- Outer wall of a track unit on a rental duct robot: supports the outer ends of both axles and guards the track.
- Datum: rear axle axis; x forward, z up. The floor is at z = -64.
- Four spacers with M5 threads in their ends meet its inner face at x = 63 and 167, z = -45 and +47.
- Rear axle: a steel bearing cup with a 24.05 mm spigot, to be held firmly at the datum. About 110 N radial.
- Front axle: 12 mm, at x = 235, adjustable 15 mm each way. It needs support up and down but must slide.
- Belt: its outer teeth run at a 64 mm radius round both axles and at z = 70 along the top. It must meet steps and duct joints before this part does.
- Knocks and scraping along duct walls. Left and right should be interchangeable.

A flat part with a few exact holes suits laser cutting. I take 3.04 mm 5052-H32, painted, with no bends or countersinks, so the same plate serves both sides.

The ends are round with a 46 mm radius. The belt stands 18 mm proud of them at the rear and 23 mm at the front in mid adjustment, and so meets an obstacle first. The lower edge is at z = -57, 7 mm off the floor, and the top at z = 68, 2 mm below the belt's outer teeth where they run level. Near the upper corners, where the belt slopes down to its pulleys, the plate stands up to about 1.6 mm above it.

The cup's hole is reamed to 24 mm, since a laser edge is too rough for a press fit of 0.05. The front slot is 12.3 mm high with centres 30 mm apart: the axle has 0.15 mm above and below and slides the full travel. The four screw holes are 5.5 mm, so the bearing can place the plate before its screws are tightened.

The model, in CadQuery:

```python
"""Side plate, drawn flat from the rear axle: x is forward, y is the brief's z, and the thickness runs along z.
AXLE_Z and SPACER_Z are heights over the floor."""

import cadquery as cq

PLATE = 3.04  # thickness
CLEAR = {2: 2.4, 3: 3.4, 4: 4.5, 5: 5.5, 6: 6.6}
SIDES = (-1, 1)  # below and above the axles
WHEELBASE, AXLE_Z = 235, 64
TENSION_TRAVEL = 15  # of the idler, each way
PLATE_END_R, PLATE_SPAN = 46, 230  # round ends and the distance of their centres
PLATE_TOP, PLATE_KEEL = 68, 57  # above and below the axles
PLATE_RAISED_X, PLATE_CORNER = (4, 232), 10
SLOT_W = 12.3
SPACER_X, SPACER_Z = (63, 167), (19, 111)
SPACERS = [(x, z) for z in SPACER_Z for x in SPACER_X]
CUP_SPIGOT_D = 24


def corner(body, *points):
    edges = body.edges("|Z")
    return [edges.edges(cq.selectors.NearestToPointSelector((*p, PLATE / 2))).val() for p in points]


(x0, x1), c = PLATE_RAISED_X, PLATE_CORNER
shoulders = [(x0, PLATE_TOP - c), (x0 + c, PLATE_TOP), (x1 - c, PLATE_TOP), (x1, PLATE_TOP - c)]
keel = [(x1 - c, -PLATE_KEEL), (x0 + c, -PLATE_KEEL)]

plate = (
    cq.Workplane("XY")
    .polyline([(x0, 0), (x0 - c, 2 * c - PLATE_KEEL), *keel[::-1], (x1 + c, 2 * c - PLATE_KEEL), (x1, 0), *shoulders[::-1]])
    .close()
    .extrude(PLATE)
)
plate = plate.newObject(corner(plate, *shoulders, *keel)).fillet(c)

ends = (
    cq.Workplane("XY")
    .moveTo(PLATE_SPAN / 2, 0)
    .slot2D(PLATE_SPAN + 2 * PLATE_END_R, 2 * PLATE_END_R)
    .extrude(PLATE)
)
plate = plate.union(ends)
plate = plate.newObject(corner(plate, *[(x, k * PLATE_END_R) for x in PLATE_RAISED_X for k in SIDES])).fillet(2)

plate = (
    plate.faces(">Z")
    .workplane(origin=(0, 0, PLATE))
    .moveTo(WHEELBASE, 0)
    .slot2D(2 * TENSION_TRAVEL + SLOT_W, SLOT_W)
    .cutThruAll()
    .faces(">Z")
    .workplane(origin=(0, 0, PLATE))
    .hole(CUP_SPIGOT_D)
    .faces(">Z")
    .workplane(origin=(0, 0, PLATE))
    .pushPoints([(x, z - AXLE_Z) for x, z in SPACERS])
    .hole(CLEAR[5])
)

result = plate
```
